- Controller board of a joystick-driven robot arm, soldered by pupils.
- Datum: middle of the board; x away from the arm, towards the pupil; y to the pupil's right.
- Four M3 standoffs at x = ±28.25, y = ±45.25.
- Carries two thumb sticks, one for each hand; four three-pin servo headers at 2.54 mm pitch, on the side next to the arm; four 5 mm lamps; a 28-pin chip socket with rows 7.62 mm apart; a 5.5 x 2.1 mm power jack with its mouth at the right edge.
- Stick legs: two rows of three at 2.5 mm pitch, 9.6 mm from its middle, and four tabs on 13.6 x 14.6 mm.
- Load: 30 N pressed down on one stick.
- 5 V, up to 2.8 A; indoors. 2,000 a year.

Beginners solder this board, so every part has legs through holes, and the base is ordinary two-sided FR4, 1.6 mm thick.

The outline is 63.2 x 96.7 mm, just over 3 mm beyond the standoffs' centres. The sticks stand 67.4 mm apart, near the standoffs. If a strip 25 mm wide carried all of a 30 N press between the two nearest ones, the stress would be about 35 MPa, which FR4 bears easily.

The headers lie in one row along the arm's edge, 9.6 mm apart. The chip is between the sticks, with the lamps beside it. Holes suit the legs: 0.8 mm for the socket, 0.9 for lamps, 1.0 for headers and sticks, 1.4 for the sticks' tabs, and 3 x 1 mm slots for the jack.

The model, in CadQuery:

```python
"""Board."""

import cadquery as cq

CLEAR = 3.2  # an M3 screw passes
BOARD_L = 63.2
BOARD_W = 96.7
BOARD_T = 1.6
BOARD_R = 3
BOARD_HOLES = (56.5, 90.5)
PITCH = 2.54
HEADER_XY = [(-25.2, 16.8 - k * 9.6) for k in range(4)]  # base, shoulder, elbow, gripper
STICK_XY = [(-9.2, 33.7), (-9.2, -33.7)]
POT_LEG_AT = 9.6
POT_LEG_PITCH = 2.5
STICK_TABS = (13.6, 14.6)
POT_LEGS = [[(k * POT_LEG_PITCH, -POT_LEG_AT) for k in (-1, 0, 1)], [(POT_LEG_AT, k * POT_LEG_PITCH) for k in (-1, 0, 1)]]
TAB_LEGS = [(i * STICK_TABS[0] / 2, j * STICK_TABS[1] / 2) for i in (-1, 1) for j in (-1, 1)]
LEG_HOLE, TAB_HOLE, LAMP_HOLE, CHIP_HOLE = 1, 1.4, 0.9, 0.8
CHIP_XY, CHIP_ROWS, CHIP_PINS = (-10.9, 0), 7.62, 14  # DIP-28 of JEDEC MS-001, rows 0.3 inch apart
LAMP_XY = [(-0.2, 5.9 - k * 6.5) for k in range(4)]
JACK_XY = (20, 34)
JACK_LEGS, JACK_SLOT = [((0, 0), 0), ((0, 6), 0), ((-4.7, 3), 90)], (3, 1)


def holes(body, d, centres, *points):
    places = [(cx + x, cy + y) for cx, cy in centres for x, y in points]
    return body.pushPoints(places).circle(d / 2).cutBlind(BOARD_T)


board = (
    cq.Workplane("XY")
    .rect(BOARD_L, BOARD_W)
    .extrude(BOARD_T)
    .edges("|Z")
    .fillet(BOARD_R)
)
board = board.cut(
    cq.Workplane("XY").rarray(*BOARD_HOLES, 2, 2).circle(CLEAR / 2).extrude(BOARD_T)
)
board = holes(board, LEG_HOLE, STICK_XY, *POT_LEGS[0], *POT_LEGS[1])
board = holes(board, TAB_HOLE, STICK_XY, *TAB_LEGS)
board = holes(board, LEG_HOLE, HEADER_XY, (0, -PITCH), (0, 0), (0, PITCH))
board = holes(board, LAMP_HOLE, LAMP_XY, (-PITCH / 2, 0), (PITCH / 2, 0))
board = board.cut(
    cq.Workplane("XY")
    .center(*CHIP_XY)
    .rarray(CHIP_ROWS, PITCH, 2, CHIP_PINS)
    .circle(CHIP_HOLE / 2)
    .extrude(BOARD_T)
)
for (x, y), angle in JACK_LEGS:
    board = board.cut(
        cq.Workplane("XY")
        .center(JACK_XY[0] + x, JACK_XY[1] + y)
        .slot2D(*JACK_SLOT, angle)
        .extrude(BOARD_T)
    )

result = board
```
